Pupils' fingers must be kept off the turning tyres of a classroom robot. One guard goes over each rear wheel, and the same piece should suit left and right.

Left side, in mm: x outward from the robot's middle, y rearward from the axle, z up from the deck's top face.
- The deck's edge is at x = 75. It offers two M3 screws at (70, −55) and (70, −45).
- The tyre is 70 in diameter and fills x = 76.5 to 89.5. Its axle is at z = −21. Wheel screws reach x = 90.
- Pupils may fix small add-ons on top: M3 at 10 mm spacing.
- A knock presses down with 22 N at (80, 20).

Used indoors. 2,000 a year.

The guard is one bent sheet. Its strip, 30 mm wide and bent three times, covers the tyre and the wheel's screws. A 25 mm foot lies on the deck. From there the strip climbs at 60 degrees, runs level for 45 mm and drops again behind. It clears the tyre by about 5 mm in front, 12 mm above and 10 mm behind.

The strip alone guards the tyre only from above. Without sides, a finger fits into the 12 mm over the tread, and driving forward drags it toward the 5 mm in front. So two sides are bent down from the top. The inner one ends 4 mm above the deck, with a rear foot that stands on it. The outer one comes down to 5 mm above the floor, with its ends turned in to x = 76, 3.5 mm before and behind the tyre. Pressed hard at its lower edge, it may rub on the tyre, 4 mm away, but the finger stays outside.

The sheet is 1.5 mm aluminium, EN AW-5754 H22. Steel would weigh almost three times as much, and polycarbonate hung so far down would give under a finger.

A finger under the deck also reaches the tyre's inner side, behind and beneath the servo. Only 1.5 mm lie between deck and tyre, so this sheet can't pass down there. A cheek is therefore asked of the servo bracket's designer: 1.5 mm aluminium from y = −40 to 40, with its outer face at x = 73.5, from the deck down to 5 mm above the floor. Before y = 14 it is cut away above z = −31.5 for the servo, and to a radius of 12.2 round the axle. An M2 x 6 holds its front to a free hole in the servo's lower flange, 28 mm before the axle. Until the cheek is fitted, that side stays open and the robot must not go to pupils.

One M3 x 10 with a lock nut, in the deck's free hole at (60, 25), holds the guard's rear foot and the cheek's flange. The guard goes on from above, after the wheel. Once the robot is lifted, the tyre is open from below, so it must be switched off before it is picked up.

The front foot has three columns of holes, 10 mm apart. The inner column meets the deck screws on either side. The guard still has a left and a right version, as its outer side is the longer: the same blank, bent the other way. One piece for both sides is therefore missed. Two like sides that end at the deck would allow it, but would leave the tyre's lower half open.

Only 10 mm of the front foot rests on the deck. If those 10 mm took the whole knock, 56 mm away, 1.5 mm sheet would see 22 x 56 / 3.75, about 330 MPa, and this aluminium yields at 130. The rear foot stands beside the knock and carries it instead. It is 16 mm long, and the knock falls 17 mm outside it: 22 x 17 / 6, about 62 MPa, so it holds twice over.

Laser cutting and a press brake suit 2,000 a year without dies. The strip's corners are rounded to 5 mm, those of the turned-in ends and the rear foot to 2 mm. Add-ons go on three M3 clinch nuts, 10 mm apart along the middle of the top, as no hand reaches under it to hold a nut. Holes further out would be pulled out of shape by the sides' bends. Screws up to M3 x 10 stay clear of the tread.

The model, in CadQuery:

```python
"""Fender of the left wheel; the right one is the same blank, bent the other way. Its origin lies under the middle of the foot's front edge."""

import math
import cadquery as cq

STIFF_SHEET = 1.5
GRID = 10
M3_HOLE = 3.4
WAIST = 1.2  # of a dog-bone slot
CORNER_R = 5
FENDER_W = 30
FENDER_FOOT = 25
FENDER_RISE = 30
FENDER_TOP = 45
FENDER_TAIL = 25
FENDER_ANGLE = 60
FENDER_BEND_R = 2.5
FENDER_TOP_ROW = 15  # first row of holes, behind the top's front corner

CLINCH_HOLE = 4.2

# Sides, bent down from the top: they keep fingers out of the gap over the tread
AXLE_Y = 60
SIDE_LENGTH = 80
SIDE_LOW = -51  # 5 mm above the floor
SIDE_BEND_R = 1.5
SIDE_R = 2
SIDE_MOUTH = -4  # the outer side's ends are turned in to here, 1 mm off the deck's edge
SIDE_INSET = 4  # from the corners of the top
SIDE_LIFT = 4  # above the deck: lower edge of the inner side, upper edge of the outer side's rear end
SIDE_DROP = 1  # upper edge of the outer side's front end, below the foot
REAR_FOOT = (-25, 79)  # inner end, front edge
REAR_SCREW = (-20, 85)  # holds the cheek under the deck too


def dog_bone():
    """Two holes at the grid's pitch along y, joined by a hollow waist."""
    r = M3_HOLE / 2
    flank_r = ((GRID / 2) ** 2 + (WAIST / 2) ** 2 - r ** 2) / (2 * r - WAIST)
    share = r / (r + flank_r)  # where a flank touches its hole
    touch_x, touch_y = (flank_r + WAIST / 2) * share, GRID / 2 * (1 - share)
    return (
        cq.Workplane()
        .moveTo(touch_x, -touch_y)
        .threePointArc((WAIST / 2, 0), (touch_x, touch_y))
        .threePointArc((0, GRID / 2 + r), (-touch_x, touch_y))
        .threePointArc((-WAIST / 2, 0), (-touch_x, -touch_y))
        .threePointArc((0, -GRID / 2 - r), (touch_x, -touch_y))
        .close()
        .extrude(STIFF_SHEET)
    )


def bend(sheet, radius, corners):
    """Rounds an extruded sheet at these corners of its profile."""
    def at_corner(edge):
        p = sheet.plane.toLocalCoords(edge.Center())
        return any((cq.Vector(p.x, p.y) - cq.Vector(c)).Length < 0.01 for c in corners)

    return sheet.edges().filter(at_corner).fillet(radius)


FENDER_FOOT_SLOTS = [(k * GRID, GRID) for k in (-1, 0, 1)]  # from the foot's front edge
FENDER_TOP_HOLES = [(0, FENDER_TOP_ROW + k * GRID) for k in range(3)]  # from the top's front corner, for clinch nuts

slope = cq.Vector(math.cos(math.radians(FENDER_ANGLE)), math.sin(math.radians(FENDER_ANGLE)))
fall = cq.Vector(slope.x, -slope.y)
knee = cq.Vector(FENDER_FOOT, STIFF_SHEET)
brow = knee + slope * FENDER_RISE
crest = brow + cq.Vector(FENDER_TOP, 0)
upper = [cq.Vector(0, STIFF_SHEET), knee, brow, crest, crest + fall * FENDER_TAIL]
mitre = STIFF_SHEET * math.tan(math.radians(FENDER_ANGLE / 2))
lower = [p + cq.Vector(*d) for p, d in zip(upper, [(0, -STIFF_SHEET), (mitre, -STIFF_SHEET), (mitre, -STIFF_SHEET), (-mitre, -STIFF_SHEET), (-STIFF_SHEET * slope.y, -STIFF_SHEET * slope.x)])]
slot = dog_bone()

fender = (
    cq.Workplane("YZ", origin=(-FENDER_W / 2, 0, 0))
    .polyline(lower + upper[::-1])
    .close()
    .extrude(FENDER_W)
)
fender = bend(fender, FENDER_BEND_R, (upper[1], lower[2], lower[3]))
fender = bend(fender, FENDER_BEND_R + STIFF_SHEET, (lower[1], upper[2], upper[3]))
fender = (
    fender.edges()
    .filter(lambda e: e.geomType() == "LINE" and abs(e.Length() - STIFF_SHEET) < 0.01)
    .fillet(CORNER_R)
)
for x, y in FENDER_FOOT_SLOTS:
    fender = fender.cut(slot.translate((x, y, 0)))

outside, inside = FENDER_W / 2, FENDER_W / 2 - STIFF_SHEET
ceiling = brow.y - STIFF_SHEET  # the top's underside
shoulder = brow.y - SIDE_INSET  # the sides widen from here down, below their bends
lean = slope.x / slope.y
foot_end, foot_front = REAR_FOOT

sides = (
    cq.Workplane("XZ", origin=(0, AXLE_Y + SIDE_LENGTH / 2 - CORNER_R, 0))
    .polyline([
        (foot_end, 0), (-inside, 0), (-inside, ceiling), (inside, ceiling), (inside, SIDE_LOW),
        (outside, SIDE_LOW), (outside, brow.y), (-outside, brow.y), (-outside, STIFF_SHEET), (foot_end, STIFF_SHEET),
    ])
    .close()
    .extrude(SIDE_LENGTH - 2 * CORNER_R)
)
sides = bend(sides, SIDE_BEND_R, ((-outside, STIFF_SHEET), (-inside, ceiling), (inside, ceiling)))
sides = bend(sides, SIDE_BEND_R + STIFF_SHEET, ((-inside, 0), (-outside, brow.y), (outside, brow.y)))

# outer side with its two ends
outer = (
    cq.Workplane(origin=(0, AXLE_Y, SIDE_LOW))
    .rect(FENDER_W, SIDE_LENGTH)
    .extrude(2 * SIDE_LIFT - SIDE_LOW)
    .edges("|Z")
    .fillet(SIDE_BEND_R + STIFF_SHEET)
    .faces("|Z")
    .shell(-STIFF_SHEET)
    .cut(cq.Workplane(origin=(SIDE_MOUTH - FENDER_W / 2, AXLE_Y, 0)).box(FENDER_W, SIDE_LENGTH, -4 * SIDE_LOW))
)

# trimmed to lie under the strip's slopes
trim = (
    cq.Workplane("YZ", origin=(-FENDER_W, 0, 0))
    .polyline([
        (AXLE_Y - SIDE_LENGTH, 2 * SIDE_LOW), (AXLE_Y + SIDE_LENGTH, 2 * SIDE_LOW), (AXLE_Y + SIDE_LENGTH, SIDE_LIFT),
        (crest.x - SIDE_INSET + (shoulder - SIDE_LIFT) * lean, SIDE_LIFT), (crest.x - SIDE_INSET, shoulder), (crest.x - SIDE_INSET, 2 * brow.y),
        (brow.x + SIDE_INSET, 2 * brow.y), (brow.x + SIDE_INSET, shoulder),
        (brow.x + SIDE_INSET - (shoulder + SIDE_DROP) * lean, -SIDE_DROP), (AXLE_Y - SIDE_LENGTH, -SIDE_DROP),
    ])
    .close()
    .extrude(2 * FENDER_W)
)

# the inner side ends above the deck before its foot
gap = (
    cq.Workplane(origin=(1 - inside - FENDER_W, foot_front - SIDE_LENGTH, -SIDE_LIFT))
    .box(FENDER_W, SIDE_LENGTH, 2 * SIDE_LIFT, centered=False)
)

sides = (
    sides.union(outer)
    .intersect(trim)
    .cut(gap)
    .edges("|Y or |Z")
    .filter(lambda e: abs(e.Length() - STIFF_SHEET) < 0.01)
    .fillet(SIDE_R)
    .copyWorkplane(cq.Workplane(origin=(0, 0, STIFF_SHEET)))
    .pushPoints([REAR_SCREW])
    .hole(M3_HOLE, STIFF_SHEET)
)

# room for the sides' bends, with relief at their ends
room = (
    cq.Workplane(origin=(0, (brow.x + crest.x) / 2, brow.y))
    .rarray(2 * outside, 1, 2, 1)
    .box(2 * (SIDE_BEND_R + 2 * STIFF_SHEET), FENDER_TOP - 2 * (SIDE_INSET - STIFF_SHEET), 4 * STIFF_SHEET)
)

# strip and sides are one sheet
guard = (
    fender.cut(room)
    .union(sides)
    .copyWorkplane(cq.Workplane(origin=(0, brow.x, brow.y)))
    .pushPoints(FENDER_TOP_HOLES)
    .hole(CLINCH_HOLE, STIFF_SHEET)
)

result = guard
```
